A hand hole in the back of a robot's upper arm gives access to a cable clip and an earth screw. Design its cover.

- Hole: 80 mm square, corners R16, in a flat milled face.
- M4 threads at ±44 mm both ways from its centre.
- On the nearest side the flat face ends 54 mm from the centre.
- A rubber gasket, 0.8 mm thick when squeezed, lies under the cover.
- The arm swings at up to 190°/s, so the cover should be light.
- Weld spatter lands on it, and people lean on it during service.
- It is visible, and must match the white arm.

One per robot; the plan is 300 robots a year.

A flat cover is enough, because the arm's face is flat and nothing stands out of the hole. I use aluminium 5052-H32 sheet, which is light on a moving arm and doesn't rust where spatter chips the paint.

At 3 mm it is stiff enough to press the gasket between screws 88 mm apart, and to bear a hand in the middle of the 80 mm hole. Sheet this thick also stands spatter.

The plate is 102 mm square. It overlaps the hole by 11 mm on every side, a good sealing width, and ends 3 mm before the edge of the flat face. The corners are R7, concentric with the screws, which leaves 4.75 mm of metal round each 4.5 mm hole.

Laser-cutting makes outline and holes in one go. Tumbling rounds the edges for hands and for the paint.

CAD program (build123d, mm):

```python
"""Arm cover."""

import math
from build123d import *

CLEARANCE = {3: 3.4, 4: 4.5, 5: 5.5, 6: 6.6, 8: 9, 10: 11}
UP = Location()
FLIP = Rot(180, 0, 0)


def on(axis, height, way=1):
    """The face at a height along an axis, looking up (1) or down (-1) that axis."""
    return axis * Pos(0, 0, height) * (UP if way > 0 else FLIP)


def grid(xs, ys):
    return [(x, y) for x in xs for y in ys]


ARM_COVER = (102, 7, 3)
ARM_COVER_HOLES = grid((-44, 44), (-44, 44))


def outline(corners):
    """A polygon; a third number rounds that corner."""
    with BuildSketch() as sketch:
        Polygon(*[corner[:2] for corner in corners], align=None)
        for x, y, radius in (corner for corner in corners if len(corner) > 2):
            fillet(sketch.vertices().sort_by_distance((x, y, 0))[0], radius)
    face = sketch.face()
    return face if face.normal_at().Z > 0 else -face


def oblong(x0, x1, y0, y1, radius=0):
    return outline([(x, y, radius) if radius else (x, y) for x, y in ((x0, y0), (x1, y0), (x1, y1), (x0, y1))])


def centred(width, height, radius=0):
    return oblong(-width / 2, width / 2, -height / 2, height / 2, radius)


def disc(d, x=0, y=0):
    return Pos(x, y) * Face(Wire.make_circle(d / 2))


def pad(axis, face, start, end, taper=0, mode=Mode.ADD):
    """Extrudes a face along an axis from one height to another; a taper narrows it toward the end."""
    way = Plane(axis).z_dir * math.copysign(1, end - start)
    return extrude(on(axis, start) * face, abs(end - start), dir=way, taper=taper, mode=mode)


def cut(axis, face, start, end):
    return pad(axis, face, start, end, mode=Mode.SUBTRACT)


def plate(edge, holes, thickness):
    """Adds a flat piece with (diameter, places) holes."""
    pad(UP, edge, 0, thickness)
    for d, points in holes:
        for x, y in points:
            cut(UP, disc(d, x, y), 0, thickness)


side, corner, thick = ARM_COVER
with BuildPart() as cover:
    plate(centred(side, side, corner), [(CLEARANCE[4], ARM_COVER_HOLES)], thick)

result = cover.part
```
